- Passes the push of a lead screw to the carriage of a desktop router: 90 N rated, 130 N at a stall, either way along the screw.
- Datum: the screw's axis; y to the rear, z up.
- Screw: 10 mm. Nut: 14 mm spigot, flange 34 x 20 mm with its long side upright, two M3 bolts at z ±13.
- Carriage plate: its rear face is at y -18. Two 3 x 25 wood screws come through its 12 mm at z -16 and 15.
- Motor shelf above: underside at z 25, with a housing 4 mm deep and 12.1 mm wide.
- A 12 mm guide rod runs parallel to the screw at y -13, z -31.
- For service, motor, screw and nut must come out to the rear while the carriage stays on its rods.
- 20 needed each year.

Removal to the rear shapes this bracket. The nut's 14.1 mm bore opens backward through an 11 mm gap, so the 10 mm screw can leave sideways once the nut is unbolted and drawn out of its bore. Below the gap the bracket ends at y 10, level with the flange; above it the wood runs back to y 30.

A flat piece of 12 mm plywood, routed and then drilled in its front edge, is enough. Its foot stops at z -24, 1 mm above the guide rod.

The push acts 18 mm behind the carriage plate. If the two edge screws resisted it alone, with 6 mm of leverage across the thickness, each would be pulled with 130 x 18 / 6 / 2 = 195 N. That is much to ask of a thin screw in plywood's edge. So the top goes 4 mm up into the shelf's housing, where it is glued over its 48 mm length and braced sideways.

The part in OpenSCAD (millimetres):

```openscad
/*
X nut bracket. Open to the rear, so that motor, screw and nut come out with the carriage in place.

Drawn lying flat: x runs to the rear, y up, and z along the screw, whose axis is at x = y = 0.
*/

$fn = 96;
eps = 0.01;

PLY = 12;
ROUND = 3;  // outside corners of the small plates
PLAY = 0.1;  // of a glued housing
HOUSING_DEPTH = 4;
PILOT = 2.1;
CLEAR_M3 = 3.4;
SCREW_LENGTH = 25;
BUSH_D = 16;
CRADLE = 3;
LEAD_D = 10;
NUT_FLANGE = [34, 20, 3];
NUT_HOLES = 26;
NUT_SPIGOT = 14;
X_ROD_Y = 235;
X_SCREW = [248, 168];
CARRIAGE_BACK = X_ROD_Y - BUSH_D / 2 + CRADLE;
X_BRACKET_DEPTH = 48;
X_BRACKET_FOOT = 144;
X_BRACKET_SCREWS = [152, 183];
SHELF_Z = 193;
SIDES = [-1, 1];

// A quarter turn, anticlockwise from angle start.
function arc(centre, radius, start) =
    let (steps = $fn / 4)
    [for (i = [0 : steps])
        let (a = start + 90 * i / steps)
        centre + radius * [cos(a), sin(a)]];

module drill(points, diameter) {
    for (p = points)
        translate([p[0], p[1], -eps])
            cylinder(d = diameter, h = PLY + 2 * eps);
}

// Pilot holes into the front edge, running to the rear.
module drill_edge(points, depth, diameter = PILOT) {
    for (p = points)
        translate([p[0] - eps, p[1], PLY / 2])
            rotate([0, 90, 0])
                cylinder(d = diameter, h = depth + eps);
}

NUT_EYES = [for (side = SIDES) [0, side * NUT_HOLES / 2]];

// The spigot's bore and the two bolt holes of a lead nut.
module nut_seat() {
    drill([[0, 0]], NUT_SPIGOT + PLAY);
    drill(NUT_EYES, CLEAR_M3);
}

front = CARRIAGE_BACK - X_SCREW[0];
foot = X_BRACKET_FOOT - X_SCREW[1];
top = SHELF_Z + HOUSING_DEPTH - X_SCREW[1];
rear = front + X_BRACKET_DEPTH;
gap = LEAD_D / 2 + 0.5;
flange = NUT_FLANGE[1] / 2;
lip_round = 2;
arm_round = 8;

module outline() {
    polygon(concat(
        [[front, foot]],
        arc([flange - ROUND, foot + ROUND], ROUND, -90),
        arc([flange - lip_round, -gap - lip_round], lip_round, 0),
        [[0, -gap], [0, gap]],
        arc([rear - arm_round, gap + arm_round], arm_round, -90),
        [[rear, top], [front, top]]
    ));
}

difference() {
    linear_extrude(PLY) outline();
    nut_seat();
    drill_edge([for (z = X_BRACKET_SCREWS) [front, z - X_SCREW[1]]], SCREW_LENGTH - PLY + 2);
}
```
